We need the top sheet of the engine hood on a small drill rig, 60 a year. Datum: the machine's middle on the ground, x forward, y left.

- Its top is at z 1416, from x -1600 forward to -760. Between y -300 and 300 it ends at x -768 instead, where the engine's front wall bends down; that wall's flange lies under the top from x -810 to -768. On the right, from y -300 to -750, it runs on down to x -460, z 1212.
- The tail wall is 970 wide at x -1600 and widens to 1,500 at x -1110.
- A control cabinet stands through the left side: keep clear ahead of x -1000, outside y 303.
- A dust collector, 500 x 220, rises through it at x -1040, y -460.
- An engine lid, 540 x 530 with the 30 mm lip on each side that takes its screws, is centred at x -1130, y -35, with M6 screws at x -1340 and -920, y -289 and 219.
- Hoses pass in 38 mm grommets at (-1065, -323), (-1015, -323), (-965, -323) and (-1322, -335).
- A work lamp (M8) stands at x -1215, y -630, and its lead passes at x -1145, y -620. A grab handle sits on the slope, centred 230 below the brow at y -540, with two M6 screws 110 apart down the slope.

It stands outdoors.

One sheet can form both the flat top and the slope on the right, so there is no seam at the brow to leak. I use 3 mm S235, laser cut with all its openings, then folded once by 34° with a 4.5 mm inner radius. The sloping part is only as wide as the right side; the rest ends 8 mm behind the brow, on the front wall's flange.

The collector's window is 506 x 226, which leaves 3 mm all round, so the hood can be lowered over it. The engine opening is 510 x 440, smaller than the lid, and leaves a rim for it to sit on.

Lid and handle screws go into pressed-in M6 nuts, in 8.7 mm holes, because 3 mm of sheet holds too little thread. The lamp has a 9 mm hole and its lead a 14 mm one. The left front corner is cut away for the cabinet. Bare S235 rusts outdoors, so the finished hood is painted, inside too.

CAD program (FreeCAD, mm):

```python
"""Roof."""

import math
import FreeCAD as App
import Part
from FreeCAD import Vector

COVER_T = 3
BEND_R = 1.5  # inner radius, in thicknesses
CLEAR = {4: 4.5, 5: 5.5, 6: 6.6, 8: 9, 10: 11, 12: 13.5, 16: 17.5}  # clearance holes
CLINCH_HOLE = 8.7  # for an M6 self-clinching nut
DECK_Z = 890
BODY_Y = 750
WELL_Y = 300
TAPER_X = -1110
TAIL_X = -1600
TAIL_Y = 485
ROOF_HOSES = ((-1065, -323), (-1015, -323), (-965, -323), (-1322, -335))  # the fan's two hoses, its drain, and the pulse valve's air
ROOF_Z, BROW_X, SHOULDER = 1416, -760, (-460, 1212)
CABINET_BAY_X = -1000
LID_X = (-1400, -860)
LID_Y = (-270, 200)
LID_SCREWS = [(x, y) for x in (-1340, -920) for y in (LID_Y[0] - 19, LID_Y[1] + 19)]
REAR_LAMP = (-1215, -630)
REAR_LEAD = (REAR_LAMP[0] + 70, REAR_LAMP[1] + 10)
HANDLE_AT, HANDLE_SCREWS = (230, -540), 110  # down the slope, across
LAMP_GROMMET = (14, 10)
FAN_GROMMET = (38, 32)
DUST_AT = (-1040, -460, DECK_Z)
DUST_BOX = (500, 220, 580)
SIDE = App.Rotation(Vector(1, 0, 0), 90)
Z = Vector(0, 0, 1)
SLOPE_ANGLE = math.degrees(math.atan2(ROOF_Z - SHOULDER[1], SHOULDER[0] - BROW_X))
SLOPE = App.Placement(Vector(BROW_X, 0, ROOF_Z), App.Rotation(Vector(0, 1, 0), SLOPE_ANGLE))


def outline(*corners):
    """A polygon's face in XY; a corner's third number is its radius."""
    points = [Vector(corner[0], corner[1], 0) for corner in corners]
    starts, ends, arcs = [], [], []
    for i, (p, corner) in enumerate(zip(points, corners)):
        if len(corner) < 3:
            starts.append(p)
            ends.append(p)
            arcs.append(None)
            continue
        r = corner[2]
        back = (points[i - 1] - p).normalize()
        ahead = (points[(i + 1) % len(points)] - p).normalize()
        half = back.getAngle(ahead) / 2
        inward = (back + ahead).normalize()
        start = p + back * (r / math.tan(half))
        end = p + ahead * (r / math.tan(half))
        middle = p + inward * (r / math.sin(half) - r)
        starts.append(start)
        ends.append(end)
        arcs.append(Part.Arc(start, middle, end).toShape())
    edges = []
    for i, arc in enumerate(arcs):
        if arc:
            edges.append(arc)
        edges.append(Part.LineSegment(ends[i], starts[(i + 1) % len(starts)]).toShape())
    return Part.Face(Part.Wire(edges))


def folded(t, *points):
    """The section of a folded sheet: the points lie on one face, and the metal is to their left."""
    radius, points = BEND_R * t, [Vector(x, y, 0) for x, y in points]
    ways = [(b - a).normalize() for a, b in zip(points, points[1:])]
    near, far = [], []
    for p, before, after in zip(points, ways[:1] + ways, ways + ways[-1:]):
        q, turn = p + Z.cross(before + after) * (t / (1 + before.dot(after))), before.cross(after).z
        near.append((p.x, p.y, radius + t * (turn > 0)) if abs(turn) > 1e-6 else (p.x, p.y))
        far.append((q.x, q.y, radius + t * (turn < 0)) if abs(turn) > 1e-6 else (q.x, q.y))
    return outline(*near, *reversed(far))


def holes(d, *places):
    return [Part.makeCylinder(d / 2, 3 * COVER_T, Vector(x, y, ROOF_Z - 2 * COVER_T)) for x, y in places]


def window(w, h, r, x, y):
    (x0, x1), (y0, y1) = span(w, x), span(h, y)
    face = outline((x0, y0, r), (x1, y0, r), (x1, y1, r), (x0, y1, r))
    face.translate(Vector(0, 0, ROOF_Z - 2 * COVER_T))
    return face.extrude(Vector(0, 0, 3 * COVER_T))


def span(size, middle=0):
    return middle - size / 2, middle + size / 2


cheek = WELL_Y + COVER_T

section = folded(COVER_T, SHOULDER, (BROW_X, ROOF_Z), (BROW_X - 20, ROOF_Z))
brow = section.extrude(Vector(0, 0, BODY_Y - WELL_Y))
brow = brow.transformed(App.Placement(Vector(0, -WELL_Y, 0), SIDE).toMatrix())

sheet = outline((BROW_X - 20, -BODY_Y), (BROW_X - 20, -WELL_Y), (BROW_X - 8, -WELL_Y + 12), (BROW_X - 8, cheek), (CABINET_BAY_X, cheek), (CABINET_BAY_X, BODY_Y), (TAPER_X, BODY_Y),
                (TAIL_X, TAIL_Y, 8), (TAIL_X, -TAIL_Y, 8), (TAPER_X, -BODY_Y))
sheet.translate(Vector(0, 0, ROOF_Z - COVER_T))
roof = brow.fuse(sheet.extrude(Vector(0, 0, COVER_T))).removeSplitter()

cuts = [
    window(DUST_BOX[0] + 6, DUST_BOX[1] + 6, 5, *DUST_AT[:2]),
    window(LID_X[1] - LID_X[0] - 30, LID_Y[1] - LID_Y[0] - 30, 20, sum(LID_X) / 2, sum(LID_Y) / 2),
]
cuts += holes(CLINCH_HOLE, *LID_SCREWS)
cuts += holes(CLEAR[8], REAR_LAMP)
cuts += holes(FAN_GROMMET[0], *ROOF_HOSES)
cuts += holes(LAMP_GROMMET[0], REAR_LEAD)
for u in span(HANDLE_SCREWS, HANDLE_AT[0]):
    drill = Part.makeCylinder(CLINCH_HOLE / 2, 3 * COVER_T, Vector(u, HANDLE_AT[1], -2 * COVER_T))
    cuts.append(drill.transformed(SLOPE.toMatrix()))

result = roof.cut(cuts).removeSplitter()
Part.show(result)
```
